Our combat robot runs on 5 inch kart tyres with inner tubes, too stiff to lever over a one-piece rim. Design a rim in two equal halves, of one part number; the robot takes eight halves, and so does a year.

Datum is the wheel's axis and the plane where the halves meet. The tyre's beads need a 127 mm seat and 147 mm flanges, 90 mm apart inside. The hub has a 63.94 mm spigot and a 96 mm flange with four M8 threads on an 80 mm circle, at 45° to the valve. The tube's bent valve, 7.8 mm thick, leaves in the joint plane and turns along the axis at radius 47; a 20 mm pump chuck must fit over it.

Air is at 2 bar, and the tyre is widest at 202 mm diameter. A landing puts 2,500 N on the wheel. The tyre must hold its air with the wheel off the hub.

Holding air off the hub means that the halves need bolts of their own. Two bar on the ring between 202 and 127 mm pushes them apart with 0.2 × 19,400 = 3.9 kN. Three M6 bolts take 1.3 kN each. They sit on a 107 mm circle, where their heads just clear the hub's 96 mm flange.

Each half is turned from a 6061 billet, since eight pieces don't pay for a casting pattern. The web at the joint is 4 mm thick. Barrel and flange are 2.5 mm. The hollow inside the barrel is 122 mm across, which leaves the chuck room between barrel and hub.

The valve gets a milled notch 10 mm wide and 5 mm deep from the joint face, running in to radius 42. That cuts right through the web, so the stem can turn outward. Notch and holes are symmetrical about the valve's line, so a half turned over matches its partner.

The model, in CadQuery:

```python
"""Rim half."""

import math
import cadquery as cq

RIM_SEAT, RIM_FLANGE, RIM_W, RIM_WALL, RIM_WEB = 127, 147, 90, 2.5, 4
VALVE_R = 47
VALVE_NOTCH = 10
RIM_PCD, RIM_BOLTS = 107, 3  # the halves' own bolts, which hold the air when the wheel is off its hub
M6_CLEAR = 6.6
M8_CLEAR = 9
EDGE = 0.5  # lead-in chamfer of turned pieces
HUB_D = 64
HUB_PCD = 80
HUB_SCREWS = 4


def on_circle(diameter, count, start=0):
    return [(diameter / 2 * math.cos(a), diameter / 2 * math.sin(a)) for a in (math.radians(start + 360 * k / count) for k in range(count))]


HUB_HOLES, RIM_HOLES = on_circle(HUB_PCD, HUB_SCREWS, 180 / HUB_SCREWS), on_circle(RIM_PCD, RIM_BOLTS, 180)


def make_rim_half():
    """Half of a 5 inch rim; the two halves meet on z = 0."""
    return (
        cq.Workplane("XY")
        .circle(RIM_SEAT / 2)
        .extrude(RIM_W / 2)
        .faces(">Z")
        .workplane()
        .circle(RIM_FLANGE / 2)
        .extrude(RIM_WALL)
        .faces(">Z")
        .workplane()
        .hole(RIM_SEAT - 2 * RIM_WALL, RIM_W / 2 + RIM_WALL - RIM_WEB)
        .faces(">Z")
        .workplane()
        .hole(HUB_D)
        .faces("<Z or >Z")
        .edges()
        .chamfer(EDGE)
        .copyWorkplane(cq.Workplane("XY"))
        .pushPoints(HUB_HOLES)
        .circle(M8_CLEAR / 2)
        .cutBlind(RIM_WEB)
        .pushPoints(RIM_HOLES)
        .circle(M6_CLEAR / 2)
        .cutBlind(RIM_WEB)
        # the valve lies between the halves
        .pushPoints([(RIM_SEAT / 2, 0)])
        .slot2D(RIM_SEAT - 2 * VALVE_R + VALVE_NOTCH, VALVE_NOTCH)
        .cutBlind(VALVE_NOTCH / 2)
    )


result = make_rim_half()
```
